A small actuator closes two fingers of a splint through this lever at the knuckle. Datum: the knuckle axis, x toward the fingertips, y up.

- Nut: 7.9 mm journal with flats 6 mm apart, parallel to the actuator's arm and 1.8 mm high. A 17.5 mm screw head clamps the lever.
- Actuator post: 4.5 mm stem, 18 mm from the axis at 102°. Force roughly along x: 62 N, 80 N at a stall, 8.7 mm outside the lever's face.
- Spare 3.3 mm hole on the same arm, at 23.5 mm.
- Steel finger band: lies on the outer face from x = 9 mm, located by a 3 mm pin at (13.4, 3.1). At a stall, pinch pushes it 35 N forward and 21 N up at 61 mm, 28 mm inward.
- Another 3 mm pin, opposite the arm at 14.2 mm.

Worn daily in sweat and rain; 150 a year.

Everything lies in one plane, so this is a flat plate, laser-cut from 2 mm 304. That is 0.2 mm more than the key's height, so the screw clamps the lever and not the nut. Stainless steel also lets post and band be brazed on.

The actuator's offset twists the upper arm: 80 N × 9.7 mm = 776 N mm. About 8.8 mm wide at 13 mm out, the arm sees some 77 MPa in shear, against about 118 at yield. The forward arm is 7.8 mm high. In use the pinch bends it sideways to 27 N × 28 mm / 5.2 mm³ = 145 MPa, plus 50 in its plane: just under the 205 at yield. A stall passes that at the corners.

A hub of 8.5 mm radius joins the arms, with 1.5 mm fillets. The post's hole is 4.6 mm, for braze. Both pin holes are reamed to 2.98 mm for a press fit.

The model, in CadQuery:

```python
"""Finger lever."""

import math
import cadquery as cq

HAND_LINK, HAND_ANGLE = 73, 6  # wrist to knuckle
WRIST_ARM, WRIST_ARM_ANGLE = 29, 117  # wrist to the rear eye
FINGER_ARM = 18  # knuckle to the front eye
EYES = 82  # actuator drawn in
LEVER_T = 2
JOURNAL_D = 7.9
KEY_FLATS = 6
KEY_PLAY = 0.25
PRESS = 0.02  # a dowel's hole is reamed under size
STEM_D = 4.5
BRAZE_PLAY = 0.1
SPARE_EYE_R, SPARE_EYE_D, ARM_ROOT_W, ARM_END_W = 23.5, 3.3, 10.5, 7.4
LUG_R = 14.2
LUG_W = 5.6
DOWEL_D = 3
FINGER_HUB_R = 8.5
BAND_PIN_AT = (13.4, 3.1)
FORWARD_ARM = [(0, -3), (15.9, -0.6), (15.9, 7.2), (0, 4.8)]
FORWARD_ARM_R = 1.5


def polar(radius, angle):
    return radius * math.cos(math.radians(angle)), radius * math.sin(math.radians(angle))


def key_hole(d, flats, angle):
    """For a journal with two flats, which run along that angle."""
    flat_bar = cq.Workplane("XY").rect(2 * d, flats + KEY_PLAY).extrude(LEVER_T)
    return (
        cq.Workplane("XY")
        .circle((d + KEY_PLAY) / 2)
        .extrude(LEVER_T)
        .intersect(flat_bar.rotate((0, 0, 0), (0, 0, 1), angle))
    )


KNUCKLE = polar(HAND_LINK, HAND_ANGLE)
REAR_EYE = polar(WRIST_ARM, WRIST_ARM_ANGLE)
DIAGONAL = math.dist(REAR_EYE, KNUCKLE)
FINGER_ARM_ANGLE = math.degrees(
    math.atan2(REAR_EYE[1] - KNUCKLE[1], REAR_EYE[0] - KNUCKLE[0])
    - math.acos((DIAGONAL**2 + FINGER_ARM**2 - EYES**2) / (2 * DIAGONAL * FINGER_ARM))
)


def finger_lever_blank():
    tip = SPARE_EYE_R + ARM_END_W / 2
    lug = cq.Workplane("XY").center(-LUG_R / 2, 0).slot2D(LUG_R + LUG_W, LUG_W).extrude(LEVER_T)
    upright = (
        cq.Workplane("XY")
        .polyline([(0, -ARM_ROOT_W / 2), (tip, 0.2 - ARM_END_W / 2), (tip, ARM_END_W / 2 - 0.2), (0, ARM_ROOT_W / 2)])
        .close()
        .extrude(LEVER_T)
        .edges("|Z and >X")
        .fillet(3.5)
    )
    forward = (
        cq.Workplane("XY")
        .polyline(FORWARD_ARM)
        .close()
        .extrude(LEVER_T)
        .edges("|Z and >X")
        .fillet(FORWARD_ARM_R)
    )
    return (
        cq.Workplane("XY")
        .circle(FINGER_HUB_R)
        .extrude(LEVER_T)
        .union(upright.rotate((0, 0, 0), (0, 0, 1), FINGER_ARM_ANGLE))
        .union(lug.rotate((0, 0, 0), (0, 0, 1), FINGER_ARM_ANGLE))
        .union(forward)
        .edges("|Z")
        .filter(lambda e: abs(math.hypot(e.Center().x, e.Center().y) - FINGER_HUB_R) < 1e-4)
        .fillet(1.5)
        .cut(key_hole(JOURNAL_D, KEY_FLATS, FINGER_ARM_ANGLE))
    )


result = (
    finger_lever_blank()
    .faces(">Z")
    .workplane(origin=(0, 0, 0))
    .pushPoints([polar(SPARE_EYE_R, FINGER_ARM_ANGLE)])
    .hole(SPARE_EYE_D)
    .pushPoints([polar(-LUG_R, FINGER_ARM_ANGLE), BAND_PIN_AT])
    .hole(DOWEL_D - PRESS)
    .pushPoints([polar(FINGER_ARM, FINGER_ARM_ANGLE)])
    .hole(STEM_D + BRAZE_PLAY)
)
```
